A lifting shaft leaves its bellows through this guide, on the vacuum side of a wafer chamber. Positions are from the chamber's sealing face, going away from the chamber.

- Shaft: 4.94 mm, ground, sliding 25 mm at 5 mm/s, dry. Side loads are a few newtons.
- At the bottom of its travel, a 5.5 mm socket on the shaft's tip reaches back to 6 mm, and spanner flats on the shaft reach 9 mm.
- Housing: M9 x 0.75 thread, 5.9 mm deep, then an 8.0 mm bore to a lip at 12.5 mm with a 6 mm hole.
- Nothing may stand above the sealing face.
- The bellows behind must pump down and breathe freely through this part, and no thread may trap gas.
- Must come out from the chamber side.
- Etch gas, up to 50 °C. Yearly need: 1,500.

Running dry in etch gas under a light load is a job for PTFE, turned from rod. A tool for 1,500 simple round pieces would bring nothing.

The bush is 12 mm long and screws in until it meets the lip, which leaves its front 0.5 mm below the sealing face. Only the last 3.5 mm runs on the shaft, in a 5 mm bore. Ahead of that the bore opens to 6 mm, so the socket can retreat into it, and the shaft's flats stop just where the running bore begins.

A 0.06 mm running gap passes only 0.5 mm² of gas. Three half-round grooves, 1.5 mm across, add about 2.8 mm², so the bellows breathes through them. A 2 mm slot across the front, 4 mm deep, takes a fork key and also cuts through the thread, which vents it.

The part in build123d (millimetres):

```python
"""Front bush. Screws into its housing up to the lip, and comes out from the front once the socket is off.

z = 0 is the bush's front, 0.5 mm below the sealing face; +Z points away from the chamber.
"""

from build123d import *

EDGE = 0.3
LEAD_IN = 0.4
BASE = (Align.CENTER, Align.CENTER, Align.MIN)
SLIP = 0.05
SHAFT_D = 5
BUSH_D = 8
BUSH_L = 12
BUSH_RUN_L = 3.5
BUSH_MOUTH_D = 6
VENTS, VENT_D = 3, 1.5  # half-round grooves along the bush's bore
BUSH_THREAD_D = 9
BUSH_THREAD_L = 4
BUSH_SLOT_W = 2
BUSH_SLOT_DEEP = 4


def rims(part, d, z):
    """The round edges of diameter d at height z."""
    return [e for e in part.edges().filter_by(GeomType.CIRCLE) if abs(e.radius - d / 2) < 1e-4 and abs(e.center().Z - z) < 1e-4]


with BuildPart() as bush:
    Cylinder((BUSH_D - SLIP) / 2, BUSH_L, align=BASE)
    Cylinder(BUSH_THREAD_D / 2, BUSH_THREAD_L - LEAD_IN, align=BASE)
    with Locations((0, 0, BUSH_THREAD_L - LEAD_IN)):
        Cone(BUSH_THREAD_D / 2, (BUSH_D - SLIP) / 2, LEAD_IN, align=BASE)
    Hole(SHAFT_D / 2)
    Cylinder(BUSH_MOUTH_D / 2, BUSH_L - BUSH_RUN_L, align=BASE, mode=Mode.SUBTRACT)
    chamfer(rims(bush.part, BUSH_D - SLIP, BUSH_L) + rims(bush.part, SHAFT_D, BUSH_L), EDGE)
    Box(BUSH_THREAD_D, BUSH_SLOT_W, BUSH_SLOT_DEEP, align=BASE, mode=Mode.SUBTRACT)
    with Locations((0, 0, BUSH_L)):  # vent the bellows into the chamber
        with PolarLocations(SHAFT_D / 2, VENTS):
            Hole(VENT_D / 2, BUSH_RUN_L + LEAD_IN)

result = bush.part
```
